At the tip of a robot arm a ball spline nut turns the tool shaft. This part drives the nut from below and also holds the buffer that ends the shaft's upward travel.

Heights count downwards from the nut's lower face. The nut is 42 mm outside, with six M3 threads on a 34 mm circle; its fixed support begins 3 mm above the datum. The shaft is 25 mm. The belt is 5GT, 12 mm wide, 380 mm long, with its middle at 11 mm; it comes from an 18-tooth pinion 98.8 mm away, whose one flange guides it from above. A cover's floor lies at 21 mm, with a 63 mm hole round the shaft.

The buffer is a urethane ring, 42 x 28 x 18 mm. A 40 mm collar on the shaft strikes it with up to 28 J, and needs 12 mm of travel before metal meets. The buffer's lower end belongs at 26 mm.

Peak torque 10 N m at up to 417 rpm; 400 a year.

Two jobs share one short space, so the buffer goes inside the wheel. Belt length and distance ask for 52 teeth, with a tip diameter of 81.6 mm. That leaves ample metal round a 42 mm ring. The part is turned from 6061-T6, the teeth milled, and then anodised.

On top, a 42 mm recess 2.5 mm deep fits over the nut and centres the wheel. Its rim ends 0.5 mm short of the fixed support. Six M3 screws hold it, with heads sunk 3.5 mm into an 8 mm web so that the buffer lies flat. The collar's blow pushes the wheel against the nut and doesn't load these screws.

The buffer is pressed into a seat of 41.4 mm, only 3 mm deep. Below that the bore opens to 54 mm, so the urethane can bulge and the collar can follow it in. The ring stands 4 mm out.

A single 87 mm flange guides the belt from below. The hub narrows to 60 mm and enters the cover's hole with 1.5 mm all round.

CAD program (CadQuery, mm):

```python
"""Spline pulley. It is drawn upside down: z points down in the robot, and z = 0, the teeth's upper end, lies 4 mm below the nut's lower face."""

import math
import cadquery as cq

CLEAR = {3: 3.4, 4: 4.5, 5: 5.5, 6: 6.6, 8: 9}


def ring(r, count, first=0):
    return [(r * math.cos(a), r * math.sin(a)) for a in (math.radians(first + k * 360 / count) for k in range(count))]


def stepped(*steps, edge, inside=False):
    """The profile of steps (d, from z, to z), rising in z, with its outer corners chamfered."""
    points = []
    for k, (d, z0, z1) in enumerate(steps):
        r, sign = d / 2, 1 if inside else -1
        for z, way, other in ((z0, 1, steps[k - 1] if k else None), (z1, -1, steps[k + 1] if k + 1 < len(steps) else None)):
            rise = edge * 2 if other is None else sign * (other[0] / 2 - r)
            c = min(edge, rise / 2)
            points += [(r + sign * c, z), (r, z + way * c)][::way] if c > 0.1 else [(r, z)]
    return points


TEETH, PITCH, BORE, HUB_D, HUB_H = 52, 5, 26, 60, 2.5
GROOVE, DEPTH, UNDER_PITCH_LINE, FACE = 3, 2, 1.14, 14  # 5GT; round-ended grooves
TIP_R = 0.5  # the teeth's rounded corners, over which the belt runs in
RIM_T = 1.5
RIM_OVER = 2.5
TIP_D = round(TEETH * PITCH / math.pi - UNDER_PITCH_LINE, 2)

# Teeth from z = 0, then the flange that guides the belt on one side, then the hub.
SPLINE_LENGTH = FACE + RIM_T + HUB_H
PULLEY_STEPS = [
    (TIP_D, 0, FACE),
    (round(TIP_D + 2 * RIM_OVER), FACE, FACE + RIM_T),
    (HUB_D, FACE + RIM_T, SPLINE_LENGTH),
]


def tooth_gap():
    """One groove between two teeth, with the teeth's rounded corners, on the +x side."""
    r, half = TIP_D / 2, GROOVE / 2
    root, under_tip = r - DEPTH + half, r - TIP_R
    angle = math.acos((root**2 + under_tip**2 - (half + TIP_R) ** 2) / (2 * root * under_tip))
    way, centre = cq.Vector(math.cos(angle), math.sin(angle)), cq.Vector(root, 0)
    corner = way * under_tip
    flank = centre + (corner - centre).normalized() * half
    middle = corner + ((flank - corner).normalized() + way).normalized() * TIP_R
    side = [(p.x, p.y) for p in (way * (r + 1), way * r, middle, flank)]
    outer, tip, middle, flank = side
    outer_2, tip_2, middle_2, flank_2 = [(x, -y) for x, y in side]
    return (
        cq.Workplane("XY")
        .moveTo(*outer_2)
        .lineTo(*tip_2)
        .threePointArc(middle_2, flank_2)
        .threePointArc((root - half, 0), flank)
        .threePointArc(middle, tip)
        .lineTo(*outer)
        .close()
        .extrude(FACE)
    )


NUT_D = 42
NUT_LOW = 11
NUT_SCREWS = ring(17, 6, 30)
BUFFER_PRESS = 0.6
UPPER_BUFFER_D = 42
UPPER_BUFFER_H = 18
UPPER_BUFFER_SEAT = 3
UPPER_BUFFER_ROOM = 54
UPPER_BUFFER_PROUD = 4
SPLINE_TEETH_TOP, NUT_PILOT, NUT_PILOT_D = 7, 3, 48
SPLINE_BACK = SPLINE_TEETH_TOP - NUT_LOW  # the face that bears on the nut
SPLINE_RECESS, SPLINE_SINK = SPLINE_LENGTH + UPPER_BUFFER_PROUD - UPPER_BUFFER_H, 3.5
SPLINE_GRIP = SPLINE_RECESS + UPPER_BUFFER_SEAT  # beyond its seat the buffer has room to bulge

outside = stepped((NUT_PILOT_D, SPLINE_BACK - NUT_PILOT + 0.5, 0), *PULLEY_STEPS, edge=0.3)
inside = stepped(
    (NUT_D, SPLINE_BACK - NUT_PILOT + 0.5, SPLINE_BACK),
    (BORE, SPLINE_BACK, SPLINE_RECESS),
    (UPPER_BUFFER_D - BUFFER_PRESS, SPLINE_RECESS, SPLINE_GRIP),
    (UPPER_BUFFER_ROOM, SPLINE_GRIP, SPLINE_LENGTH),
    edge=0.3,
    inside=True,
)

part = cq.Workplane("XZ").polyline(outside + inside[::-1]).close().revolve(360, (0, 0), (0, 1))

gap = tooth_gap().val()
gaps = cq.Workplane("XY").polarArray(0, 0, 360, TEETH).eachpoint(lambda loc: gap.moved(loc))
part = part.cut(gaps)

# screws to the spline nut, and their heads
result = (
    part.copyWorkplane(cq.Workplane("XY", origin=(0, 0, SPLINE_RECESS)))
    .pushPoints(NUT_SCREWS)
    .cboreHole(CLEAR[3], 6, SPLINE_SINK, SPLINE_RECESS - SPLINE_BACK)
)
```
